A robotic mower charges through two of these, 80,000 a year, each passing 2 A from a sprung pin of the dock to a lead inside the nose, in damp outdoor air. Measured from the top of a 6.5 mm plastic boss with a pilot hole for a 2.9 mm screw, the pin arrives horizontally 29 mm ahead and 8 mm below, presses with 5 N, and may be several millimetres off in height or sideways. Two ribs, 17 mm apart, flank the boss; the tray that it stands on lies 8 mm below its top and ends 24 mm ahead of the screw.

The pin needs an upright face out in front of the tray, and the boss offers a flat seat, so the part is a plain angle. I blank it from 0.6 mm phosphor bronze, which conducts well and stays springy, bend it once, and nickel-plate it against damp.

The flat leg has a 3.4 mm hole and reaches 29 mm forward. The upright leg goes down 16 mm, so the pin lands near its middle and can miss by about 6 mm up or down. At 16 mm wide it allows 8 mm to each side, and it fits between the ribs, which stop it from turning under the screw.

The pin's 5 N on an 8 mm lever bends a section of 16 × 0.6² / 6 = 0.96 mm³, which gives 42 MPa, far below what the bronze takes. The inside bend radius is 1.5 mm, two and a half times the thickness, so the strip doesn't crack.

The part in OpenSCAD (millimetres):

```openscad
// Charging contact. An angle of spring bronze; the dock's pin presses on its upright leg.

$fn = 96;

CLEAR = 3.4;

CONTACT_THICK = 0.6;
CONTACT_WIDTH = 16;
CONTACT_REACH = 29;
CONTACT_DROP = 16;
CONTACT_BEND_R = 1.5;

t = CONTACT_THICK;
r = CONTACT_BEND_R;
x = -CONTACT_REACH;

function arc(centre, radius, from, to, steps = $fn / 4) =
    [for (k = [0 : steps])
        let (a = from + (to - from) * k / steps)
        centre + radius * [cos(a), sin(a)]];

// An outline in x and z, extruded along y.
module profile(points, width) {
    rotate([90, 0, 0])
        linear_extrude(height = width, center = true)
            polygon(points);
}

module contact() {
    bend = [x + t + r, -r];

    difference() {
        profile(concat(
            [[7, 0], [7, t]],
            arc(bend, r + t, 90, 180),
            [[x, -CONTACT_DROP], [x + t, -CONTACT_DROP]],
            arc(bend, r, 180, 90)
        ), CONTACT_WIDTH);

        translate([0, 0, -1])
            cylinder(d = CLEAR, h = 3);
    }
}

contact();
```
